- Job: closes the rear of a sealed servo motor and carries its backup cell. A dealer takes it off to change the cell, with the motor in place.
- Datum: shaft axis and joint face, rearward positive.
- Body in front: bore 44.6 mm, 5 mm deep, with M3 threads 7 mm deep at (±20.9, ±14.5). Its outline at the joint is a block 48.5 x 35.7 mm with a round core of 47.7 mm, and on top a pad about 19 mm wide that rises to 26.6 mm above the axis. The terminal box on this pad reaches 9 mm behind the joint, its underside 29 mm above the axis.
- Seal: O-ring 41 x 1.5.
- Cell: 14.5 mm across and 25.4 mm long, lying crosswise, its centre 5 mm below the axis and 0.75 mm behind the joint. Its clip is held by an M3 screw 7 mm above the axis, on a face at 3 mm.
- Room: 49 mm behind the joint.
- Surroundings: coolant splash outside, about 100 °C inside. Only the cell's 10 g and handling load it.
- 5,000 a year.

A shallow cup with an inner boss is a simple die casting; A380 stands the 100 °C, and only the joint, lip and holes are machined.

- The cell sets the depth. Its rear side lies at 8 mm and the clip adds 0.8 mm, so the floor is at 8.8 mm. A 2.2 mm wall brings the dome to 11 mm.
- The 39.6 mm bore clears the ends of the cell.
- A lip 44.54 mm across and 4.6 mm long centres the cover. Its 42.3 mm groove leaves the O-ring 1.15 mm of height and keeps it on the cover when that comes off.
- The rim is 4 mm thick under the four screws and follows the body's block and round core. The pad stands 2.8 mm above it, and the terminal box clears it by 5 mm.
- The clip's boss ends at 3 mm. Its M3 thread is 5.4 mm deep and blind. Behind the core's full width 1.8 mm of metal is left, and 1.05 mm behind the drill's 118° point, which the model leaves out, so the dome stays tight.

The model, in FreeCAD:

```python
"""Rear cover."""

import math

import FreeCAD as App
import Part
from FreeCAD import Vector

FRAME = 54
DRAFT, DEEP_DRAFT, CORE_DRAFT = 1.5, 0.8, 3
STOCK = 0.5  # on the turned and milled faces of the die castings
GATE_STOCK = 0.6  # on their joint faces
CAST_R = 0.5  # least inside radius of a die casting
LEAD_IN = 0.4
M3_CLEAR = 3.4
GROOVE_W = 2
GROOVE_AT = 3
EAR_T = 6
SHIELD_L = 39
BODY_W, BODY_H, BODY_R, BODY_D = 49.4, 36.6, 3, 48.6
COVER_SCREW_X = 20.9
COVER_SCREW_UP = 14.5
COVER_T, COVER_H, COVER_WALL, DOME_D, DOME_R = 4, 11, 2.2, 44, 3
LIP_D, LIP_L, COVER_BORE = 44.54, 4.6, 39.6
LIP_GROOVE_D = 42.3
LIP_GROOVE_AT = 2.2
CLIP_BOSS_D, CLIP_BOSS_UP, CLIP_BOSS_TOP = 7, 7, 3


def corners(x, y):
    return [(x, y), (-x, y), (-x, -y), (x, -y)]


def lean(depth, angle):
    return depth * math.tan(math.radians(angle))


COVER_SCREWS = corners(COVER_SCREW_X, COVER_SCREW_UP)


def rounded_polygon(points, rounds, radius):
    """A closed wire through the points; the corners whose numbers are in rounds get the radius."""
    bends = []
    for k, p in enumerate(points):
        if k not in rounds:
            bends.append((p, None, p))
            continue
        a = (points[k - 1] - p).normalize()
        b = (points[(k + 1) % len(points)] - p).normalize()
        half = a.getAngle(b) / 2
        reach = radius / math.tan(half)
        middle = p + (a + b).normalize() * (radius / math.sin(half) - radius)
        bends.append((p + a * reach, middle, p + b * reach))
    edges = []
    for k, (start, middle, end) in enumerate(bends):
        if middle is not None:
            edges.append(Part.Arc(start, middle, end).toShape())
        edges.append(Part.LineSegment(end, bends[(k + 1) % len(bends)][0]).toShape())
    return Part.Wire(edges)


def half_section(*points, rounds=(), radius=0.8):
    """A profile of (radius, z) to revolve; the corners whose numbers are in rounds get the radius."""
    return Part.Face(rounded_polygon([Vector(r, 0, z) for r, z in points], rounds, radius))


def revolved(section):
    return Part.makeSolid(section.revolve(Vector(0, 0, 0), Vector(0, 0, 1), 360))


def rounded_plate(width, length, radius, z=0):
    points = [Vector(x, y, z) for x, y in corners(width / 2, length / 2)]
    return rounded_polygon(points, range(4), radius)


def cylinders(places, d, z, length):
    return [Part.makeCylinder(d / 2, length, Vector(x, y, z)) for x, y in places]


def rear_outlines(z, inset=0):
    """The rear body is a rounded block with a round core that stands out above and below."""
    core = Part.Wire(Part.makeCircle(BODY_D / 2 - inset, Vector(0, 0, z)))
    return [rounded_plate(BODY_W - 2 * inset, BODY_H - 2 * inset, BODY_R - inset, z), core]


def oring_groove(face, way, at=GROOVE_AT):
    middle = face + way * at
    return middle - GROOVE_W / 2, middle + GROOVE_W / 2


def turned_off(outline, beyond):
    """The section that a turning tool takes off outside an outline."""
    (r, start), end = outline[0], outline[-1][1]
    return half_section((r, start + beyond), *outline, (FRAME, end), (FRAME, start + beyond))


def cast_collar(r, foot, top):
    """A round boss that stands on a cast face, with draft and a radius at its foot."""
    under = foot + math.copysign(1, foot - top)
    return half_section((0, top), (r, top), (r + 0.15, foot), (r + 1, foot), (r + 1, under), (0, under), rounds=(2,), radius=CAST_R)


def groove(inner_d, outer_d, z0, z1):
    return half_section((inner_d / 2, z0), (outer_d / 2, z0), (outer_d / 2, z1), (inner_d / 2, z1))


LIP_OUTLINE = [(LIP_D / 2 - LEAD_IN, -LIP_L), (LIP_D / 2, LEAD_IN - LIP_L), (LIP_D / 2, 0)]
COVER_INSET = round(lean(SHIELD_L - EAR_T, DEEP_DRAFT), 2)
CLIP_THREAD_DEPTH = 5.4


def cover_casting():
    parting, floor, lip = -GATE_STOCK, COVER_H - COVER_WALL, LIP_D / 2 + STOCK
    low = rear_outlines(parting, COVER_INSET)
    high = rear_outlines(COVER_T, COVER_INSET + lean(COVER_T - parting, DRAFT))
    block, core = [Part.makeLoft([a, b], True, True) for a, b in zip(low, high)]
    casting = block.fuse(core).removeSplitter()

    casting = casting.fuse(revolved(cast_collar(DOME_D / 2, COVER_T, COVER_H))).removeSplitter()
    rim = [e for e in casting.Edges if abs(e.CenterOfMass.z - COVER_H) < 0.01]
    casting = casting.makeFillet(DOME_R, rim)

    casting = casting.fuse(revolved(cast_collar(lip, parting, -LIP_L))).removeSplitter()
    bore = half_section((0, -LIP_L), (COVER_BORE / 2, -LIP_L), (COVER_BORE / 2 - 0.6, floor), (0, floor), rounds=(2,), radius=1.5)
    casting = casting.cut(revolved(bore))

    boss_r, boss_l = CLIP_BOSS_D / 2 + 0.3, floor - CLIP_BOSS_TOP
    foot = Vector(0, CLIP_BOSS_UP, floor)
    boss = Part.makeCone(boss_r, boss_r - lean(boss_l, CORE_DRAFT), boss_l, foot, Vector(0, 0, -1))
    casting = casting.fuse(boss).removeSplitter()
    boss_foot = [e for e in casting.Edges if e.CenterOfMass.distanceToPoint(foot) < 0.01]
    return casting.makeFillet(CAST_R, boss_foot)


cover = cover_casting()
cover = cover.cut(revolved(turned_off(LIP_OUTLINE, -1)))
cover = cover.cut(revolved(groove(LIP_GROOVE_D, FRAME, *oring_groove(0, -1, LIP_GROOVE_AT))))
cover = cover.cut(cylinders(COVER_SCREWS, M3_CLEAR, 0, COVER_T))
cover = cover.cut(cylinders([(0, CLIP_BOSS_UP)], 3, CLIP_BOSS_TOP, CLIP_THREAD_DEPTH))
cover = cover.cut(cylinders([(0, CLIP_BOSS_UP)], 2.5, CLIP_BOSS_TOP, CLIP_THREAD_DEPTH + 0.8))

result = cover.removeSplitter()
Part.show(result)
```
